A robot's cable conduit climbs the outside of its lower arm and must be held fast halfway up, so that each joint draws only on its own length. The conduit sits in a split rubber block, 65 mm wide, 38 mm high and 30 mm long between its two end lips. The block must be squeezed by 1 mm in height and 0.5 mm a side to grip.

It rests on a machined iron face with two M5 threads, 49 mm either side of the block's middle. A light protective cover goes over the whole and is screwed down with two M3 screws, 38 mm apart, on top of the part you design; inside, it leaves 136 mm across near the arm, narrowing to 83 mm at 40 mm above the iron face. The joints tug at the conduit with every move, in a welding shop. We make 400 robots a year, with one of these on each.

The part has to press a rubber block against a flat face and offer a seat for a cover. A hat-shaped strap does both. It is laser-cut from 3 mm mild steel, bent four times and zinc-plated.

Inside it measures 64 × 37 mm, against a free block of 65 × 38 mm. Drawing the feet down onto the iron face therefore gives the asked-for squeeze, whatever the screw torque. The strap is 30 mm wide, so it drops between the block's lips and the conduit can't pull the block through.

The feet reach 56 mm from the middle, with 5.5 mm holes at 49 mm. The bends have a 3 mm inside radius and end 38 mm out, which leaves about 6 mm to the edge of an M5 button head.

The flat top stands 40 mm above the arm and has two M3 threads. Three millimetres holds six pitches, ample for a light cover, and no nuts have to be trapped above the rubber.

The part in FreeCAD (millimetres):

```python
"""Conduit saddle. Squeezes the conduit's clamp against the arm and carries its cover."""

import math
import FreeCAD as App
import Part
from FreeCAD import Vector

CLEAR = {3: 3.4, 4: 4.5, 5: 5.5, 6: 6.6, 8: 9, 10: 11, 12: 13.5}  # ISO 273, medium
SADDLE_T, SADDLE_WIDTH, SADDLE_INSIDE, SADDLE_HEIGHT, SADDLE_SPAN, SADDLE_SCREW_STEP = 3, 30, 64, 37, 112, 98
COVER_SCREW_STEP = 38
COVER_SCREW = 3


def corners(points, y):
    """For each square corner (x, z, radius) of an outline: where its round begins, its middle, and where it ends."""
    out = []
    spots = [Vector(x, y, z) for x, z, radius in points]
    for k, here in enumerate(spots):
        radius = points[k][2]
        back = (spots[k - 1] - here).normalize()
        on = (spots[(k + 1) % len(spots)] - here).normalize()
        middle = here + (back + on) * (radius * (1 - math.sqrt(0.5)))
        out.append((here + back * radius, middle, here + on * radius))
    return out


def sketch(points, y):
    """The face inside an outline, at that y."""
    rounds, edges = corners(points, y), []
    for (start, middle, end), following in zip(rounds, rounds[1:] + rounds[:1]):
        if (end - start).Length > 1e-6:
            edges.append(Part.Arc(start, middle, end).toShape())
        if (following[0] - end).Length > 1e-6:
            edges.append(Part.LineSegment(end, following[0]).toShape())
    return Part.Face(Part.Wire(edges))


SADDLE_FEET = [(side * SADDLE_SCREW_STEP / 2, 0) for side in (-1, 1)]
SADDLE_TOP_HOLES = [(side * COVER_SCREW_STEP / 2, 0) for side in (-1, 1)]

t, inner, top = SADDLE_T, SADDLE_INSIDE / 2, SADDLE_HEIGHT
half = [(inner, top, t), (inner, 0, 2 * t), (SADDLE_SPAN / 2, 0, 0), (SADDLE_SPAN / 2, t, 0), (inner + t, t, t), (inner + t, top + t, 2 * t)]
profile = sketch(half + [(-x, z, r) for x, z, r in half[::-1]], -SADDLE_WIDTH / 2)
saddle = profile.extrude(Vector(0, SADDLE_WIDTH, 0))

holes = [Part.makeCylinder(CLEAR[5] / 2, t + 2, Vector(x, y, -1)) for x, y in SADDLE_FEET]
# cover screws
holes += [Part.makeCylinder(COVER_SCREW / 2, t + 2, Vector(x, y, top - 1)) for x, y in SADDLE_TOP_HOLES]
for hole in holes:
    saddle = saddle.cut(hole)

result = saddle
Part.show(result)
```
